To swing a toy dinosaur's arm ±12° with each stride, a link must turn the arm's shaft from inside the body. The shaft ends in a hexagon with corners fore and aft, reaching from 32.7 to 26.7 mm from the mid-plane, just inside a body wall at 33 mm, and tapering inward from 7.1 to 6.95 mm across flats; the link's sleeve, its bore tapering inward from 5.4 to 5.25 mm, lies from 29.4 to 22.2 mm on an axis 20 mm below the shaft, must turn freely there, and is free of other pieces inward to 18.5 mm. If a child holds the arm while the drive is stalled, the link pulls fore and aft with about 60 N; left and right arms together need 100,000 a year, assembled by hand.

The link's pull of 60 N sizes the bar. It is 7 mm wide and 3 mm thick, and at the edge of the shaft's hub the lever is 14 mm: 60 × 14 / 24 mm³ is about 35 MPa, close to what ABS bears but below its yield.

The hub has a six-sided hole 7 mm across flats, 6 mm deep, so the press fit carries the torque by shape. A 5 mm split pin takes the link. Its two barbs stand out 0.55 mm and click through the sleeve, so no screw is needed. The slit runs fore and aft, and each half of the pin is loaded along its stiff direction.

It is one injection moulding. The core reaches through two windows under the barbs, which saves slides. The shape is symmetrical fore and aft, so the same piece fits both arms.

The part in FreeCAD (millimetres):

```python
"""Arm crank."""

import math
import FreeCAD as App
import Part
from FreeCAD import Vector

DRAFT, PIVOT_DRAFT, SHUT_OFF = 1.5, 0.55, 3
END_PLAY = 0.3
BARB = 0.55  # how far the barb of a split pin stands out
SHOULDER = (81, 190)
CRANK = 20
CRANK_PIN = (SHOULDER[0], SHOULDER[1] - CRANK)
LINK_D = 5
SIDE_W = (33, 40)
CRANK_W = (29.7, SIDE_W[0] - END_PLAY)
LINK_W = (26.4, CRANK_W[0] - END_PLAY)
LINK_SLEEVE = 7.2
HEX_AF, HEX_LENGTH = 7, 6
UP, DOWN = Vector(0, 0, 1), Vector(0, 0, -1)


def oblong(at, x, y, radius=0.5):
    return [(at[0] + a * x / 2, at[1] + b * y / 2, radius) for a, b in ((-1, -1), (1, -1), (1, 1), (-1, 1))]


def hexagon(at, flats):
    r = flats / math.sqrt(3)
    return [(at[0] + r * math.cos(math.radians(60 * k)), at[1] + r * math.sin(math.radians(60 * k)), 0.3) for k in range(6)]


def contour(outline, level, inset=0):
    """The outline as lines and arcs at a level."""
    points = [Vector(x, y, level) for x, y, _ in outline]
    arcs, edges = [], []
    for k, (_, _, r) in enumerate(outline):
        a, b, c = points[k - 1], points[k], points[(k + 1) % len(points)]
        u, v = (b - a).normalize(), (c - b).normalize()
        inward, half = (v - u).normalize(), u.getAngle(v) / 2
        radius = max(r - inset, 0.1)
        b = b + inward * (inset / math.cos(half))
        reach = radius * math.tan(half)
        arcs.append((b - u * reach, b + inward * (radius * (1 / math.cos(half) - 1)), b + v * reach))
    for arc, following in zip(arcs, arcs[1:] + arcs[:1]):
        edges.append(Part.Arc(*arc).toShape())
        edges.append(Part.LineSegment(arc[2], following[0]).toShape())
    return Part.Wire(edges)


def pad(outline, foot, top, draft=DRAFT):
    """An outline extruded with draft."""
    inset = abs(top - foot) * math.tan(math.radians(draft))
    return Part.makeLoft([contour(outline, foot), contour(outline, top, inset)], True, True)


def boss(at, d, foot, top, draft=DRAFT):
    """A round boss, d across at its foot."""
    height = abs(top - foot)
    inset = height * math.tan(math.radians(draft))
    return Part.makeCone(d / 2, d / 2 - inset, height, Vector(*at, foot), UP if top > foot else DOWN)


def split_pin(at, d, foot, neck, nose=2.2, edge=0.3):
    """A solid pin with two barbs beyond its neck, d across at its neck and pointing down."""
    slope = math.tan(math.radians(PIVOT_DRAFT))
    shoulder = neck - nose + edge
    r = d / 2 - (neck - shoulder) * slope
    pin = boss(at, d + 2 * (foot - neck) * slope, foot, shoulder, draft=PIVOT_DRAFT)
    tip = Part.makeCone(r, r - 0.8 * edge, edge, Vector(*at, shoulder), DOWN)
    barbs = Part.makeCylinder(d / 2 + BARB, 0.4, Vector(*at, neck), DOWN)
    barbs = barbs.fuse(Part.makeCone(d / 2 + BARB, d / 2 - 0.4, nose - 0.4, Vector(*at, neck - 0.4), DOWN))
    barbs = barbs.common(Part.makeBox(d / 3, 2 * d, 10, Vector(at[0] - d / 6, at[1] - d, neck - 5)))
    return pin.multiFuse([tip, barbs]).removeSplitter()


def barb_windows(at, d, back, neck):
    """The two windows through which the mould reaches under a split pin's barbs."""
    window = pad(oblong(at, d / 3 + 0.4, d + 2 * BARB + 1.1, 0.3), neck, back, draft=-SHUT_OFF)
    return window.cut(boss(at, d, neck, back, draft=PIVOT_DRAFT + 0.1))


def split_pin_cuts(at, d, back, neck, nose=2.2, spring=9):
    """Bore, slit and windows of a split pin; its two arms are spring long."""
    tip = neck - nose - 0.1
    bore = boss(at, d - 2.4, tip, back + 0.1, draft=0.6)
    slit = pad(oblong(at, d + 0.6, 1.2 + d / 10, 0.2), tip, neck + spring, draft=0.7)
    return [bore, slit, barb_windows(at, d, back, neck)]


inner, outer = CRANK_W
CRANK_SNAP = (CRANK_PIN, LINK_D, outer, LINK_W[1] - LINK_SLEEVE - END_PLAY)

middle = (SHOULDER[0], SHOULDER[1] - CRANK / 2)
arm = pad(oblong(middle, 7, CRANK + 2 * 7 * 0.45, 7 * 0.45), outer, inner)
# the seam of the crank's boss is turned into the arm
crank_boss = boss(CRANK_PIN, 11, outer, inner).rotated(Vector(*CRANK_PIN, 0), UP, -90)
shoulder_boss = boss(SHOULDER, HEX_AF + 5, outer, outer - HEX_LENGTH)
part = arm.multiFuse([crank_boss, shoulder_boss, split_pin(*CRANK_SNAP)]).removeSplitter()

part = part.cut(pad(hexagon(SHOULDER, HEX_AF), outer, outer - HEX_LENGTH - 1, draft=0.7))
for tool in split_pin_cuts(*CRANK_SNAP, spring=7.5):
    part = part.cut(tool)

# the shoulder is the piece's origin
result = part.translated(Vector(-SHOULDER[0], -SHOULDER[1], 0))
Part.show(result)
```
